- Makes two concentric seals under a gas valve: an inner one between inlet and outlet gas, an outer one between gas and air.
- Datum: valve axis, on the body's top face.
- Inner joint: sealing edges 4.2 across on the body, 4.8 on the valve's jet.
- Outer joint: edges 17.7 across on the body, 18.3 on the valve's sleeve.
- Both joints close to 0.64 at once, under four M4 screws giving about 22 kN.
- Gas passages: outlet 2.5 across on the axis; inlet 3 across, 5.6 off the axis. The valve's orifice is 1.2.
- Room: 20.3 across in the sleeve. Between the joints, the jet's underside is 1.24 above the body.
- 34.5 bar or vacuum; no helium may pass through to air. New seal at each opening.
- 3,000 a year, plus spares.

Two rings in one flat piece cannot be mixed up or lost, and they have the same thickness, so both joints close together. It is cut from 0.8 sheet in soft nickel 200, which the steel edges can coin and which helium does not pass.

The rings are 2.5 x 6.5 and 16 x 20. In each, the edges push the inner half 0.16 below the outer half and squeeze a land 0.3 wide to 0.64. At 260 N/mm the two circles, 4.5 and 18 across, take about 18 kN of the screws' 22.

Three webs 1.2 wide hold the small ring central in the large one, which locates in the sleeve. They lie free under the jet. Nothing stops the seal from turning, but even with a web across the 3 inlet hole about 3.5 mm² stays open, three times the orifice.

CAD program (build123d, mm):

```python
"""Valve seal."""

from build123d import *

PORT_RING = (2.5, 6.5)
SLEEVE_RING = (16, 20)
SEAL_T = 0.8
SEAL_GAP = 0.64
WEB = 1.2
LAND = 0.3


def ring(inside, outside):
    with BuildSketch() as s:
        Circle(outside / 2)
        Circle(inside / 2, mode=Mode.SUBTRACT)
    return s.sketch


def webbed_rings(inner, outer):
    with BuildSketch() as s:
        add([ring(*inner), ring(*outer)])
        with PolarLocations((inner[1] + outer[0]) / 4, 3, start_angle=90):
            Rectangle((outer[0] - inner[1]) / 2 + WEB / 2, WEB)
    return s.sketch


flat = webbed_rings(PORT_RING, SLEEVE_RING)
seals = [PORT_RING, SLEEVE_RING]
places = ((0, 0),)

with BuildPart() as p:
    extrude(flat, SEAL_T)
    for seal in seals:
        for x, y in places:
            extrude(Pos(x, y) * ring(seal[0], sum(seal) / 2 - LAND), SEAL_GAP - SEAL_T)
            extrude(Pos(x, y, SEAL_GAP) * ring(seal[0], sum(seal) / 2 + LAND), SEAL_T, mode=Mode.SUBTRACT)

result = p.part
```
